Design the case for a spur gear pair that swings a robot's climbing arms; 30 a year. Datum: the arm shaft's axis and the inner face of the hull's left wall, depths measured inward.

A pilot ring, 88 mm outside and 3 long, centres the case at the wall. Four M6 screws come through the wall on a 50 mm radius at 72°, 108°, 220° and 320°. The gear is 84 mm over its teeth, at depth 15 to 39, with 70 mm collars from 9 to 45. A 65 mm clutch continues inward to 68, narrowing to 60 mm at depth 47 and to 50 mm at 52, and goes in from the wall side.

The pinion, 38 mm over its teeth, lies 57 mm away at 45° up, toward the robot's rear. It runs in a 12 × 18 × 12 needle bearing near the wall and a 25 × 42 × 9 ball bearing. Its reducer has a 60 mm square face, a 50 × 3 pilot and four M5 on 70. The hull floor is 47 below the shaft. At most 150 N·m acts on the gear; the teeth are greased.

At 150 N·m and a 20° pressure angle the teeth push with 150 / (0.040 × cos 20°) = 3,990 N, so the pinion's two seats must stay in line. The case is milled from one 6061 block in two set-ups. The reducer's pilot, the 42 mm ball bearing seat, the 40 mm pinion bore and the 18 mm needle seat are all bored from the reducer's face together.

From the wall side, an 88 mm recess takes the pilot ring and an 86 mm pocket, 41 deep, takes the gear with 1 mm round it. The floor behind the gear is 4 mm thick. Its 70.6 mm hole lets the clutch through and leaves only 0.3 mm round the gear's collar, which helps keep grease in.

The body is 45 mm deep; only the square reducer seat runs on to 58. The lower edge lies 46 mm below the shaft, which leaves a 3 mm wall under the pocket, 2 mm under the short recess, and 1 mm to the hull floor. The M6 threads are 11 mm deep, the M5 threads 9.

The model, in build123d:

```python
"""Flipper gearcase. z = 0 is the wall's inner face and depths run to -z; x points to the robot's rear and y up."""

import math
from build123d import *

PITCH = {3: 0.5, 4: 0.7, 5: 0.8, 6: 1, 8: 1.25}
SEAT_GRIP = 0.02
DOWN = (Align.CENTER, Align.CENTER, Align.MAX)


def polar(radius, angle, centre=(0, 0)):
    return (centre[0] + radius * math.cos(math.radians(angle)), centre[1] + radius * math.sin(math.radians(angle)))


def circle_of(count, diameter, first=0):
    return [polar(diameter / 2, first + 360 * k / count) for k in range(count)]


def seat(outside):
    return outside - SEAT_GRIP


FACE = 60
FACE_PILOT = 50
FACE_PILOT_L = 3
FACE_SCREWS = circle_of(4, 70, 45)
FACE_CORNER_R = 5
SLEEVE_SCREWS = [polar(50, angle) for angle in (72, 108, 220, 320)]
CASE_PILOT, CASE_PILOT_L = 88, 3  # the pilot ring's recess: diameter, depth
MODULE = 2
GEAR_TEETH = 40
PINION_TEETH = 17
GEAR_Z = -39
PINION_ANGLE = 45
PINION_AT = polar(MODULE * (GEAR_TEETH + PINION_TEETH) / 2, PINION_ANGLE)
CLUTCH_D = 65
GEAR_COLLAR_D = 70
GEAR_COLLAR_L = 6
COLLAR_ROOM = (GEAR_COLLAR_D + 0.6, GEAR_COLLAR_L - GEAR_Z + 0.5)
SPUR_CASE_T = 58
SPUR_CASE_WEB = 45
SPUR_POCKET = (86, 41)
SPUR_CASE_X, SPUR_CASE_Y, SPUR_CASE_CORNER = 48, (-46, 56), (-22, 22)
NEEDLE_GRIP = 0.04  # a drawn cup in aluminium takes an S6 seat
PINION_BORES = [(FACE_PILOT, FACE_PILOT_L), (seat(42), 12), (40, 44.5), (18 - NEEDLE_GRIP, SPUR_CASE_T + 0.5)]  # diameter, depth from the reducer's face
CASE_THREAD = 11
FACE_THREAD = 9


def rounded_outline(points, radius):
    with BuildSketch() as sketch:
        Polygon(*points, align=None)
        fillet(sketch.vertices(), radius)
    return sketch.sketch


def holes(points, diameter, top=0, depth=None, plane=Plane.XY):
    """Plain holes, through or down from a face."""
    with Locations(plane), Locations(*[(x, y, top) for x, y in points]):
        if depth:
            Cylinder(diameter / 2, depth, align=DOWN, mode=Mode.SUBTRACT)
        else:
            Hole(diameter / 2)


def core_depth(size, thread):
    return thread + 2.5 * PITCH[size]


def tapped(places, size, thread):
    """Blind threads along -z of each place, with the core hole running on."""
    with Locations(*places):
        Cylinder(size / 2, thread, align=DOWN, mode=Mode.SUBTRACT)
        Cylinder((size - PITCH[size]) / 2, core_depth(size, thread), align=DOWN, mode=Mode.SUBTRACT)


REDUCER_FACE = Plane((*PINION_AT, -SPUR_CASE_T), x_dir=(*polar(1, PINION_ANGLE), 0), z_dir=(0, 0, -1))


def flange_outline():
    with BuildSketch() as sketch:
        RectangleRounded(FACE, FACE, FACE_CORNER_R)
    return sketch.sketch


def spur_case_outline():
    (low, high), (left, shoulder) = SPUR_CASE_Y, SPUR_CASE_CORNER
    body = rounded_outline([(-SPUR_CASE_X, low), (SPUR_CASE_X, low), (SPUR_CASE_X, high), (left, high), (-SPUR_CASE_X, shoulder)], 6)
    with BuildSketch() as sketch:
        add(body)
        with Locations(PINION_AT):
            RectangleRounded(FACE, FACE, FACE_CORNER_R, rotation=PINION_ANGLE)
        fillet(sketch.vertices().sort_by_distance(PINION_AT)[:2], 12)
    return sketch.sketch


with BuildPart() as part:
    extrude(spur_case_outline(), -SPUR_CASE_WEB)
    extrude(REDUCER_FACE * flange_outline(), SPUR_CASE_WEB - SPUR_CASE_T)
    holes([(0, 0)], CASE_PILOT, 0, CASE_PILOT_L)
    holes([(0, 0)], SPUR_POCKET[0], 0, SPUR_POCKET[1])
    holes([(0, 0)], COLLAR_ROOM[0], 0, COLLAR_ROOM[1])
    holes([(0, 0)], CLUTCH_D + 1)
    for diameter, depth in PINION_BORES:
        holes([(0, 0)], diameter, 0, depth, REDUCER_FACE)
    tapped(SLEEVE_SCREWS, 6, CASE_THREAD)
    tapped([Location(REDUCER_FACE) * Pos(x, y) for x, y in FACE_SCREWS], 5, FACE_THREAD)

result = part.part
```
